Hollow motor shaft for a robot joint: 0.067 N m at its peak, up to 6,000 rpm both ways. Sizes in mm, heights forward from its rear end.

A 7.485 tube stands inside it, turning slowly, with a 12 head from 39.2. Bearings, 10 bore: 4.8 to 8.8 and 21.8 to 25.8. An M10 x 0.5 nut clamps the rear one from behind. The rotor, 11 bore, 9.8 to 17.8, goes on from the rear; a flat in its bore, 5.2 from the axis, covers its rear 4 mm. A cam, 10 bore, 25.8 to 34.3, comes from the front; a flat in its bore, 4.8 from the axis, covers its front 4 mm. A 10 x 1 circlip holds it against 12 N. A lip seal for a 9.5 shaft touches at 37. We have no hardening, so use bar as sold. 2,000 a year.

Torque is no problem: at the thinnest groove, 9.3 mm over a 7.9 mm bore, 0.067 N m gives under 1 MPa. Fits and wear decide. The shaft is turned and drilled from 42CrMo4 bar at about 30 HRC, its flats are milled, and then journals, seats and seal land are ground in one holding so that they run true.

The 7.9 mm bore leaves 0.2 mm round the tube. A 12.5 mm collar stops the rotor from the rear, and shoulders at 8.8 and 21.8 mm locate the bearings. Narrow undercuts beside them let the grinding wheel run out.

Rotor and cam each drive through a shallow flat. The cam's is 4.78 mm from the axis, and the seal's land has a 4.75 mm radius, so the cam slides over the land without scratching it. The land keeps 0.8 mm of wall. At 6,000 rpm it runs at 3 m/s and isn't hardened, so its wear needs a test.

CAD program (build123d, mm):

```python
"""Motor shaft."""

from build123d import *

EDGE, FINE_EDGE = 0.2, 0.1  # broken edges
LEAD_IN = 0.3  # chamfer on spigots, seats and shaft ends
SLIP = 0.03  # play of a spigot, off its diameter
BOND = 0.04  # play of a bonded seat, off its diameter
MESH_Z, MESH_W = 47.5, 4.0
STACK_Z, STACK_L = 27.0, 8.0
YOKE_BORE_D, YOKE_KEY_L = 11.0, 4.0
SHAFT_BEARING = (10.0, 15.0, 4.0)  # 6700
FRONT_BEARING_Z = 39.0
REAR_BEARING_Z = 22.0
SHAFT_SEAL = (9.5, 14.3, 2.4)  # 3/8 x 9/16 x 3/32 in: its land keeps 0.8 of wall, and the cam still slides over it
SHAFT_Z, SHAFT_END_Z = 17.2, 55.9
SHAFT_L = SHAFT_END_Z - SHAFT_Z
SHAFT_D, SHAFT_BORE_D = SHAFT_BEARING[0], 7.9
JOURNAL_D = SHAFT_D + 0.005  # k5
CAM_SEAT_D = SHAFT_D - SLIP
NUT_THREAD_L = 4.0
RELIEF_D, GROOVE_W = 9.3, 1.1
UNDERCUT_D, UNDERCUT_W = 9.6, 0.6  # run-out for the grinding wheel
COLLAR_D, COLLAR_L = 12.5, 1.2
CLIP_GROOVE_D = 9.6
FLAT_DEPTH = 0.3  # under the rotor
CAM_FLAT_X = SHAFT_SEAL[0] / 2 + SLIP  # the flat in the cam's bore clears the seal's land
REAR_SHOULDER = REAR_BEARING_Z + SHAFT_BEARING[2] - SHAFT_Z
COLLAR_AT = STACK_Z + STACK_L - SHAFT_Z
FRONT_SHOULDER = FRONT_BEARING_Z - SHAFT_Z
FRONT_JOURNAL_END = FRONT_SHOULDER + SHAFT_BEARING[2]
CLIP_GROOVE_END = MESH_Z + MESH_W + GROOVE_W - SHAFT_Z
SEAL_LAND_AT = CLIP_GROOVE_END + 0.7
SHAFT_GROOVES = [(RELIEF_D, NUT_THREAD_L, GROOVE_W), (UNDERCUT_D, REAR_SHOULDER - UNDERCUT_W, UNDERCUT_W),
                 (YOKE_BORE_D - 2 * EDGE, COLLAR_AT - UNDERCUT_W, UNDERCUT_W), (UNDERCUT_D, FRONT_SHOULDER, UNDERCUT_W),
                 (CLIP_GROOVE_D, CLIP_GROOVE_END - GROOVE_W, GROOVE_W)]
SHAFT_FLATS = [(YOKE_BORE_D / 2 - FLAT_DEPTH, REAR_SHOULDER, STACK_Z + YOKE_KEY_L + 0.5 - SHAFT_Z),
               (CAM_FLAT_X, MESH_Z - 0.5 - SHAFT_Z, SEAL_LAND_AT)]
SHAFT = (
    [(SHAFT_D, 0, LEAD_IN), (SHAFT_D, NUT_THREAD_L), (JOURNAL_D, NUT_THREAD_L), (JOURNAL_D, REAR_SHOULDER), (YOKE_BORE_D - BOND, REAR_SHOULDER),
     (YOKE_BORE_D - BOND, COLLAR_AT), (COLLAR_D, COLLAR_AT, EDGE), (COLLAR_D, COLLAR_AT + COLLAR_L, EDGE), (YOKE_BORE_D, COLLAR_AT + COLLAR_L),
     (YOKE_BORE_D, FRONT_SHOULDER), (JOURNAL_D, FRONT_SHOULDER), (JOURNAL_D, FRONT_JOURNAL_END), (CAM_SEAT_D, FRONT_JOURNAL_END),
     (CAM_SEAT_D, SEAL_LAND_AT - EDGE), (SHAFT_SEAL[0], SEAL_LAND_AT), (SHAFT_SEAL[0], SHAFT_L - 2 * LEAD_IN), (SHAFT_SEAL[0] - 2 * EDGE, SHAFT_L)],
    [(SHAFT_BORE_D, 0, EDGE), (SHAFT_BORE_D, SHAFT_L, FINE_EDGE)])


def chamfered(outside, inside):
    """The two sides of a turned section as plain (diameter, z) corners."""
    loop = outside + inside[::-1]

    def corners(k):
        d, z, *chamfer = loop[k]
        if not chamfer:
            return [(d, z)]
        ways = [Vector((loop[n][0] - d) / 2, loop[n][1] - z).normalized() * chamfer[0] for n in (k - 1, (k + 1) % len(loop))]
        return [(d + 2 * way.X, z + way.Y) for way in ways]

    return ([p for k in range(len(outside)) for p in corners(k)], [p for k in range(len(outside), len(loop)) for p in corners(k)][::-1])


def half_section(outside, inside):
    """The sketch that is revolved about z."""
    outer, inner = chamfered(outside, inside)
    with BuildSketch(Plane.XZ) as sketch:
        Polygon(*[(d / 2, z) for d, z in outer + inner[::-1]], align=None)
    return sketch.sketch


with BuildPart() as shaft:
    revolve(half_section(*SHAFT), Axis.Z)
    for d, start, width in SHAFT_GROOVES:
        with BuildSketch(Plane.XY.offset(start)):
            Circle(COLLAR_D / 2)
            Circle(d / 2, mode=Mode.SUBTRACT)
        extrude(amount=width, mode=Mode.SUBTRACT)
    for x, start, end in SHAFT_FLATS:  # the rotor and the cam drive through these
        with Locations((x, 0, start)):
            Box(1, SHAFT_D, end - start, align=(Align.MIN, Align.CENTER, Align.MIN), mode=Mode.SUBTRACT)

result = shaft.part
```
